Each of the four faces of a robot's welded stand needs one diagonal member to stop it racking. It fits between two horizontal rails, which are steel tubes 120 mm wide across the face's thickness, with corners rounded to 10 mm. Measured from the floor, the lower rail's top is at 180 mm and the upper rail's underside at 670 mm. The legs at either side are 680 mm apart inside, and the member should leave a welder room beside them.

When the robot stops hard, one face carries 9 kN sideways, in either direction. Indoor use, painted with the stand. Yearly need: 3,200.

At 45° the 490 mm between the rails takes 490 mm of run. A 100 mm square tube cut at that angle covers 141 mm of each rail, so the whole brace spans 631 mm of the 680 mm and leaves 24 mm beside each leg.

The sideways 9 kN becomes 12.7 kN along the brace. With a 4 mm wall the section is about 1,495 mm², so the stress is 8.5 MPa in push or pull.

The tube is 20 mm narrower than the rails, so its ends stand wholly on the flat between their rounded corners. The two mitres are parallel, so one saw setting cuts both. A 5 mm hole at mid length vents the tube during welding. S235 is enough.

The part in OpenSCAD (millimetres):

```openscad
// Stand brace. It lies along Z with its middle at the origin; in the stand it leans 45 degrees, which levels both mitres.

$fn = 96;

STAND_H = 800;
STAND_TOP_T = 30;
STAND_RAIL_H = 100;
LOW_RAIL_Z = 130;
BRACE_TUBE = 100;
BRACE_WALL = 4;
BRACE_A = 45;

STAND_UNDER = STAND_H - STAND_TOP_T;
BRACE_RISE = STAND_UNDER - STAND_RAIL_H - LOW_RAIL_Z - STAND_RAIL_H / 2;
BRACE_HALF = BRACE_RISE / cos(BRACE_A) / 2;

eps = 1;

module rounded_square(w, r) {
    offset(r = r) square(w - 2 * r, center = true);
}

module box_section(w, wall, r) {
    difference() {
        rounded_square(w, r);
        rounded_square(w - 2 * wall, r - wall);
    }
}

// The side view between two parallel mitres, as deep as the tube
module mitred(w, half, angle) {
    x = w / 2 + eps;
    rise = x * tan(angle);
    rotate([90, 0, 0])
        linear_extrude(w + 2 * eps, center = true)
            polygon([
                [-x, -half - rise],
                [x, -half + rise],
                [x, half + rise],
                [-x, half - rise]
            ]);
}

// lets the air out while welding
module vent(r, z, wall) {
    translate([r - wall - 1, 0, z])
        rotate([0, 90, 0])
            cylinder(d = 5, h = wall + 1 + eps);
}

difference() {
    intersection() {
        linear_extrude(2 * (BRACE_HALF + BRACE_TUBE), center = true)
            box_section(BRACE_TUBE, BRACE_WALL, 2 * BRACE_WALL);
        mitred(BRACE_TUBE, BRACE_HALF, BRACE_A);
    }
    vent(BRACE_TUBE / 2, 0, BRACE_WALL);
}
```
